The sample drawer of a bench analyser needs a front that covers it from the top of its deck down to the fixed apron, across the machine's width of about 456 mm, and hides the drawer's slides. Taking the front face and top of the drawer's deck as datum, and x from the machine's middle, the deck has a 3 mm thick flange, 21 mm deep, with M3 clearance holes 15 mm down at x -160, -40, 55 and 175; the deck itself ends at x -188 and 203. The apron's top lies 27 mm down, the hood's edge 10 mm up, and the slides begin 20 mm behind the face. Users push on it with about 20 N and wipe it with disinfectant; 200 are made a year.

Seen from the front this is the drawer, so it should be one clean strip with no screw heads. It is an angle of 2 mm aluminium 5052-H32, laser-cut, folded once and powder coated. Four 3 mm holes take clinch studs that point rearward through the deck's flange, and the nuts sit out of sight.

The strip is 456 mm long and runs 40 mm past the deck on the left and 25 mm on the right. Its lower edge is folded back, which stiffens these free ends and hides the raw edge. The front is 25 mm high: level with the deck and 10 mm under the hood at its top, 2 mm above the apron at its foot, and deep enough for the fold to pass 2 mm under the deck's flange. The return measures 20 mm from the outside, which leaves 2 mm free in front of the slides. At 22 mm it would come up to their front ends with no gap left over, and the coating, about 0.1 mm on the edge, and a few tenths of a millimetre of folding tolerance could then stop the drawer from shutting.

The part in CadQuery (millimetres):

```python
"""Drawer lip. y = 0 is its own front face, 2 mm ahead of the deck's; z = 0 is the deck's top."""

import cadquery as cq

light = 2
hood_half = 228
lip_h, lip_return, lip_studs = 25, 20, [(x, -15) for x in (-160, -40, 55, 175)]  # the return stays 2 off the slides

lip = (
    cq.Workplane("YZ")
    .moveTo(0, 0)
    .lineTo(0, -lip_h + 2 * light)
    .tangentArcPoint((2 * light, -lip_h), relative=False)
    .lineTo(lip_return, -lip_h)
    .lineTo(lip_return, -lip_h + light)
    .lineTo(2 * light, -lip_h + light)
    .tangentArcPoint((light, -lip_h + 2 * light), relative=False)
    .lineTo(light, 0)
    .close()
    .extrude(hood_half, both=True)
)
holes = cq.Workplane("XZ").pushPoints(lip_studs).circle(3 / 2).extrude(-light)

result = lip.cut(holes)
```
